A robot turns on its base by a spur pinion that sits on the splined end of a downward-pointing reducer shaft. The pinion weighs about 12 kg and must be kept up against the shaft's shoulder for the robot's life, through constant reversals. Its splined bore is 92 mm across the grooves, and its teeth have a root diameter of 165 mm, which nothing below may exceed. The shaft ends 1 mm inside the pinion's lower face and has an M20 thread in its centre; the screw's head is 30 mm across. Straight teeth give no thrust along the shaft. The place is greased and sheltered. One goes into each robot, 30 a year.

The screw head is far smaller than the splined bore, so a disc has to bridge from one to the other. At 110 mm across it reaches past the 92 mm grooves and bears on a ring 9 mm wide, well inside the 165 mm root circle.

Because the shaft stops 1 mm short, the disc touches only the pinion and the screw clamps the pinion to its shoulder. The same gap means that the disc bends between the 30 mm head and the 92 mm bore. It is therefore 12 mm thick, far more than a 12 kg pinion would ask, and the M20 is tightened to only 60 N m. That clamps with about 15 kN, over a hundred times the pinion's weight, and bends the disc by some 0.05 mm, with about 200 MPa at the hole's edge; C45 bar of this size yields at about 275 MPa. The usual torque for an M20, 400 N m or more, would dish the disc for good. Thread locker then holds the screw.

It is turned from C45 bar with a 22 mm hole. The outer edge on the head's side has a 1 mm chamfer for the hands; the other face keeps its full width for the pinion.

CAD program (FreeCAD, mm):

```python
"""Swivel washer, drawn upside down: the face on the pinion lies on z = 0, and the screw head's side is up."""

import FreeCAD as App
import Part
from FreeCAD import Vector

LEAD = 1  # chamfer on the outer edge, on the screw head's side
CLEARANCE = {3: 3.4, 4: 4.5, 5: 5.5, 6: 6.6, 8: 9, 10: 11, 12: 13.5, 16: 17.5, 20: 22}
SWIVEL_WASHER = (110, 12, 20)


def barrel(d, low, high, bore):
    base = Vector(0, 0, low)
    return Part.makeCylinder(d / 2, high - low, base).cut(Part.makeCylinder(bore / 2, high - low, base))


d, t, screw = SWIVEL_WASHER

washer = barrel(d, 0, t, CLEARANCE[screw])
rim = [
    e
    for e in washer.Edges
    if isinstance(e.Curve, Part.Circle)
    and abs(e.Curve.Radius - d / 2) < 1e-6
    and abs(e.Curve.Center.z - t) < 1e-6
]
washer = washer.makeChamfer(LEAD, rim)

result = washer
Part.show(result)
```
